Finger and thumb set a pipette's volume by turning a ring round the plunger, with up to 45 N mm over some ten turns. Measured up from the top face of the drive sleeve that it turns, two prongs of that sleeve, 8.4 mm over both and 4 mm wide, hook outward at 4.9 mm; the handle's round well is Ø17.2 at its floor, 0.2 mm below the face, and Ø17.5 at its rim, 14 mm above it. The plunger, a tube of Ø11.8 inside and Ø13.6 to Ø14.1 outside, comes down inside the ring to 2.5 mm, its button comes down to 26.5 mm, and the ejector hood leaves Ø22 up to 15 mm; the ring is wiped with 70% ethanol, and 20,000 are needed a year.

The ring has to turn in the handle, grip the drive sleeve and leave room for the plunger, which makes it a deep cup with a raised centre. It is injection moulded in acetal, which runs dry in the handle's well.

The lower part, Ø16.9 to Ø17.3, turns there with 0.12 to 0.15 mm of play a side. Above the rim it widens to Ø20.2 and covers the gap, 0.2 mm clear of the handle. Twelve flutes about 0.6 mm deep give a hold: 45 N mm between two fingers is 45 / 20.2 = 2.2 N each.

A central boss, Ø11.1 and 4.7 mm high, has a slot of 8.5 × 4.15 mm for the prongs. They drive it by its sides and hook over its top with 0.2 mm to spare. The plunger's tube passes round the boss, and the 1.8 mm floor stays 0.7 mm below it. The top, at 24.8 mm, stays 1.7 mm under the pressed button.

CAD program (OpenSCAD, mm):

```openscad
// Volume collar.

$fn = 96;
eps = 0.01;

NECK_Z = 216;
WELL_Z = 201.8;
COLLAR_D = 20;
COLLAR_TOP_Z = 226.8;
FLUTES = 12;
KNOB = NECK_Z - WELL_Z;
PRONG_Z = 206.9;
PRONG_SPAN = 8.4;
PRONG_W = 4;

foot = WELL_Z + 0.2;
knob = KNOB;
top = COLLAR_TOP_Z - foot;
boss = PRONG_Z - 0.2 - foot;
r = COLLAR_D / 2;

module collar() {
    difference() {
        rotate_extrude()
            polygon([
                [0, 0], [8.45, 0], [8.63, knob], [r + 0.1, knob],
                [r - 0.05, top - 0.6], [r - 0.6, top], [7.42, top],
                [7.15, 1.8], [5.6, 1.8], [5.55, boss], [0, boss]
            ]);

        for (i = [0 : FLUTES - 1])
            rotate([0, 0, 15 + i * 360 / FLUTES])
                translate([r + 3.55, 0, knob - eps])
                    cylinder(h = top - knob + 2 * eps, r1 = 4, r2 = 4.2);

        // slot for the drive sleeve's prongs
        cube([PRONG_SPAN + 0.1, PRONG_W + 0.15, 2 * (boss + eps)], center = true);
    }
}

collar();
```
